- Upper of two plates that hold a drone's two folding blades between them. Datum: rotor axis, and this plate's underside as z = 0.
- Blade pivots at x = ±40: an M8 screw, a steel sleeve 12 across, and a sliding washer 30 across that needs flat support.
- The lower plate offers a hub 34 across and, at its edge, four posts 9 across at (±10, ±17) for M5 screws.
- A fixed tube, 19.05 across, passes through the middle on some rotors. Others get a flat rain cap there, 52 across.
- Each blade pulls outward with up to 5.7 kN at 2,500 rpm. The two plates share it.
- Screw heads need a flat, level seat.
- Rain, grit, chemical mist.
- 240,000 a year.

The two blades pull against each other, so the plate is mainly a tie between its pivots. It carries half of 5.7 kN. At the pivot holes, its weakest section, about 130 mm² remain, so the pull makes 2,850 / 130 = 22 MPa, which A380 takes with room for fatigue.

- The outline is 110 mm long and 52 wide. Its ends reach 15 mm beyond the pivots, just enough to back the 30 mm washers.
- The plate is 4 mm thick. Two raised fields bring it to 5.5: one round the four M5 screws, which also carries the cap, and one along the line of the pivots. They put metal where the pull runs and give all heads one level.
- The centre hole is 24 mm and leaves over 2 mm round the fixed tube.
- The die forms everything but the screw holes. Those are drilled, 8.1 mm at the pivots and 5.3 at the posts, because their spacing decides the rotor's balance.

The model, in CadQuery:

```python
"""Clamp top."""

from math import radians, tan
import cadquery as cq

CLAMP_TOP_T = 5.5
BLADE_PIVOT = 40
CLAMP_SCREWS = [(x, y) for x in (-10, 10) for y in (-17, 17)]


def slab(width, height, radius):
    return cq.Sketch().rect(width, height).vertices().fillet(radius)


def pad(sketch, z0, z1, draft):
    """Extrudes the sketch from z0 to z1, narrowing by the draft on the way."""
    return cq.Workplane("XY", origin=(0, 0, z0)).placeSketch(sketch).extrude(z1 - z0, taper=draft)


PIVOTS = [(-BLADE_PIVOT, 0), (BLADE_PIVOT, 0)]
CLAMP_CORNERS = [
    (14, -26),
    (BLADE_PIVOT + 15, -14),
    (BLADE_PIVOT + 15, 14),
    (14, 26),
    (-14, 26),
    (-BLADE_PIVOT - 15, 14),
    (-BLADE_PIVOT - 15, -14),
    (-14, -26),
]
CLAMP_PLAN = (
    cq.Sketch()
    .polygon([*CLAMP_CORNERS, CLAMP_CORNERS[0]])
    .vertices(">Y or <Y")
    .fillet(10)
    .reset()
    .vertices(">X or <X")
    .fillet(11)
    .reset()
)

bore = cq.Solid.makeCone(12 - CLAMP_TOP_T * tan(radians(3)), 12, CLAMP_TOP_T)

part = (
    pad(CLAMP_PLAN, 0, 4, 3)
    .union(pad(slab(34, 47, 8), 4, CLAMP_TOP_T, 5))
    .union(pad(slab(2 * BLADE_PIVOT + 20, 20, 9), 4, CLAMP_TOP_T, 5))
    .cut(cq.Workplane(obj=bore))
)

result = (
    part.copyWorkplane(cq.Workplane("XY", origin=(0, 0, CLAMP_TOP_T)))
    .pushPoints(CLAMP_SCREWS)
    .hole(5.3)
    .copyWorkplane(cq.Workplane("XY", origin=(0, 0, CLAMP_TOP_T)))
    .pushPoints(PIVOTS)
    .hole(8.1)
)
```
